For the wrist joint of a robot arm we need the shaft that takes the motor's turning to the first planetary stage, 300 a year. Take the front face of its two ball bearings as zero: the bearings (5 x 13 x 4 mm each, inner ring 7.6 mm outside) fill the first 8 mm behind it. Three planets of 36 teeth, module 0.5, 20 degrees, profile shift −0.3, run from 1.1 to 6.1 mm ahead of it with their axes at 12 mm radius; another gear starts at 6.3 mm. The rotor's hub has a 4.49 mm bore from 8.5 to 12.9 mm behind zero, and a magnet holder starts at 13.5. A 2 mm rod, which turns at another speed, passes right through the middle. The shaft carries 0.17 N m at 2,350 rpm.

The axes at 12 mm leave 2 × 12 / 0.5 − 36 = 12 teeth for the sun. That few would be undercut, so it takes the +0.3 shift that the planets give back. Its tips are trimmed to 7.2 mm across to keep a land on each tooth.

The teeth start at the bearing, 1.1 mm before the planets, and run 6.1 mm. Their root circle is 5.05 mm, just over the 5 mm journal, so the tooth ends serve as the bearing's shoulder and no collar is needed in this short space.

Behind the bearings the shaft steps down to 4.52 mm, a press fit of 0.03 in the hub. A 2.6 mm bore clears the rod by 0.3 all round. At the hub seat the torsion is 174 × 2.26 / 36.5 = 11 MPa, so tooth wear settles the steel: 16MnCr5, hobbed, case-hardened, with ground seats.

CAD program (CadQuery, mm):

```python
"""Slim rotor shaft. The front face of its bearings lies at z = -24.5, and the toothed end points to +z."""

import math
import cadquery as cq

LEAD_IN = 0.3
LIP = 1
ROLLER_B = 8
MODULE = 0.5
BACKLASH = 0.03
LIGHT = dict(sun=12, shift=0.3, tip=0.9, bore=2.6, width=5)  # 8:1
FLOAT = 0.2  # end play of the planets
CARRIER_T = 3.2
STACK = 14
SLIM_STACK = 8
SHAFT_D = 5
SHAFT_SEAT = 4.52
BALL_B = 4
HOLDER_L = 3
HOLDER_POCKET = 1.3
Z_CARRIER = -LIP - ROLLER_B
Z_RING = Z_CARRIER - CARRIER_T
Z_PLANETS = Z_RING - FLOAT
Z_SHIELD = Z_PLANETS - LIGHT["width"] - FLOAT
Z_BALLS = -24.5
Z_MAGNETS = -39.7  # the floor of the pocket in the magnet holder
Z_HOLDER = Z_MAGNETS - HOLDER_POCKET


def teeth(workplane, module, count, shift, thinner=BACKLASH, tip=1, root=1.25):
    """The outline of a 20 degree pinion with a tooth on +x; each flank is two arcs through its involute."""
    alpha, pitch = math.radians(20), module * count / 2
    base, top, foot = pitch * math.cos(alpha), pitch + module * (tip + shift), pitch - module * (root - shift)

    def involute(a):
        return math.tan(a) - a

    def half(r):
        return (math.pi / 2 + 2 * shift * math.tan(alpha) - thinner / module) / count + involute(alpha) - involute(math.acos(min(base / r, 1)))

    def spot(r, k, way):
        a = 2 * math.pi * k / count + way * half(r)
        return r * math.cos(a), r * math.sin(a)

    radii = [foot + (top - foot) * i / 4 for i in range(5)]
    outline = workplane.moveTo(*spot(foot, 0, -1))
    for k in range(count):
        rise, fall = ([spot(r, k, way) for r in radii] for way in (-1, 1))
        if k > 0:
            outline = outline.lineTo(*rise[0])
        outline = (
            outline.threePointArc(rise[1], rise[2])
            .threePointArc(rise[3], rise[4])
            .lineTo(*fall[4])
            .threePointArc(fall[3], fall[2])
            .threePointArc(fall[1], fall[0])
        )
    return outline.close()


Z_CUP, Z_SHAFT_END = Z_BALLS - 2 * BALL_B - 0.5, Z_HOLDER + HOLDER_L + 0.8

# the first sun's teeth run on to the bearing, as its shoulder
back, front = Z_BALLS, Z_SHIELD + FLOAT - STACK + SLIM_STACK + LIGHT["width"]

result = (
    teeth(cq.Workplane("XY", origin=(0, 0, back)), MODULE, LIGHT["sun"], LIGHT["shift"], tip=LIGHT["tip"])
    .extrude(front - back)
    .faces("<Z").workplane()
    .circle(SHAFT_D / 2).extrude(Z_BALLS - Z_CUP)
    .faces("<Z").workplane()
    .circle(SHAFT_SEAT / 2).extrude(Z_CUP - Z_SHAFT_END)
    .faces("<Z").edges().chamfer(LEAD_IN)
    .faces("<Z").workplane()
    .hole(LIGHT["bore"])
)
```
